A motor drive's circuit board lies in a folded metal tray inside a control box. The board carries up to 66 V, and a louvred wall faces it, so it needs a lid against fingers and metal dust. Positions are from the middle of the tray's floor.

- The tray's two end walls are 132 mm apart over their outsides, 98 mm wide and 50 mm high.
- Its two long sides have no wall. The board's face lies 9.6 mm up.
- Each end wall has an M3 nut pressed in, 41 mm up and 13 mm off the middle, on the side away from the terminals. M3 x 5 pan-head screws come from outside.
- A row of screw terminals starts 33.5 mm from the middle on the other side. A screwdriver from above and the wires must reach it with the lid on.
- No load but handling.
- Number needed: 600 a year.

The lid bridges the two end walls and closes the long sides, so it is an open box: a flat top with a 16 mm lip at each end that goes over the tray's outside, and a deeper flap along each long edge. Each lip has one 3.4 mm hole for its M3 screw. 16 mm is enough to reach past the nut, which lies about 11 mm below the lid's top. Lips 132 mm apart inside, just the tray's own width, would bind on any tray folded a little wide. So they are 132.4 mm apart; the screws draw them in.

It begins at the tray's edge, 49 mm from the middle, and stops 22 mm beyond the middle on the terminals' side. That covers the board except for the terminals and 11.5 mm in front of them, so they can be wired and tightened with the lid on.

A top with lips alone wouldn't keep fingers or dust out: along both long sides, a gap of 41 mm would stay open between board and lid. So each long edge has a flap folded down, 126 mm long and reaching 36 mm below the lid's top. The flaps fit between the end walls and end 6 mm above the board. The board's designer is asked to keep parts under them no taller than 4 mm, which leaves 2 mm of air. They keep fingers out, but not all the dust: the tray hangs with its terminals on top, and dust can still fall through the 6 mm onto the board. So the board also needs a coat of protective lacquer, with its terminals masked; this too is asked of its designer. The flaps hold back cooling air too, so the board's temperature must be measured at full load with the lid on. The terminals stay open, so the mains plug must be pulled before anyone works on them.

With no load to carry, 0.8 mm sheet will do. The lips stiffen only its ends; with them alone, a push of 20 N halfway between would bend the flat top by about 1.6 mm. The flaps stiffen its long edges, so it bends by only about 0.2 mm, and it springs back. Stainless steel 430 needs no coating, so there is no paint to flake onto the board and the lid makes metal contact with the tray. It is laser-cut and folded four times, first the lips and then the flaps between them.

CAD program (build123d, mm):

```python
"""Drive lid."""

from build123d import *

CLEAR = {3: 3.4, 4: 4.5, 5: 5.5, 6: 6.6, 8: 9, 10: 11, 12: 13.5}  # ISO 273 medium
TRAY_L = 132
TRAY_H = 50
LID_T, LID_SPAN, LID_LIP, LID_SCREW = 0.8, (-49, 22), 16, (-13, 41)
LID_PLAY, LID_FLAP = 0.4, (126, 36)  # the lips' play over the tray; the flaps' length and depth, which ends them 6 above the board
UP = (Align.CENTER, Align.CENTER, Align.MIN)
CUT = Mode.SUBTRACT


def rounds(d, z0, z1, at=((0, 0),), mode=Mode.ADD, on=Plane.XY):
    with Locations(*[on.location * Pos(x, y, min(z0, z1)) for x, y in at]):
        Cylinder(d / 2, abs(z1 - z0), align=UP, mode=mode)


def holes(d, z0, z1, at=((0, 0),), on=Plane.XY):
    rounds(d, z0, z1, at, CUT, on)


def block(xs, ys, zs, mode=Mode.ADD):
    with Locations((sum(xs) / 2, sum(ys) / 2, sum(zs) / 2)):
        Box(*(abs(b - a) for a, b in (xs, ys, zs)), mode=mode)


def fold(start, along, out, up, t, r, height):
    """A right-angle bend of inside radius r and its leg, from the edge start + along of a sheet's outer face."""
    plane = Plane(start, out, Vector(out).cross(Vector(up)))
    with BuildSketch(plane) as section:
        with Locations((0, r + t)):
            Circle(r + t)
            Circle(r, mode=CUT)
        Rectangle(r + t, r + t, align=Align.MIN, mode=Mode.INTERSECT)
        if height > r + t:
            with Locations((r, r + t)):
                Rectangle(t, height - r - t, align=Align.MIN)
    extrude(section.sketch, Vector(along).length, Vector(along).normalized())


LID_TOP, LID_HALF = TRAY_H + 2 * LID_T, (TRAY_L + LID_PLAY) / 2 + LID_T

flat = LID_HALF - 2 * LID_T
with BuildPart() as lid:
    block((-flat, flat), (LID_SPAN[0] + 2 * LID_T, LID_SPAN[1] - 2 * LID_T), (LID_TOP - LID_T, LID_TOP))
    for way in (-1, 1):
        fold((way * flat, LID_SPAN[0], LID_TOP), (0, LID_SPAN[1] - LID_SPAN[0], 0), (way, 0, 0), (0, 0, -1), LID_T, LID_T, LID_LIP)
    for y, way in zip(LID_SPAN, (-1, 1)):  # flaps against fingers, between the tray's end walls
        fold((-LID_FLAP[0] / 2, y - way * 2 * LID_T, LID_TOP), (LID_FLAP[0], 0, 0), (0, way, 0), (0, 0, -1), LID_T, LID_T, LID_FLAP[1])
    holes(CLEAR[3], -LID_HALF, LID_HALF, [LID_SCREW], Plane.YZ)

result = lid.part
```
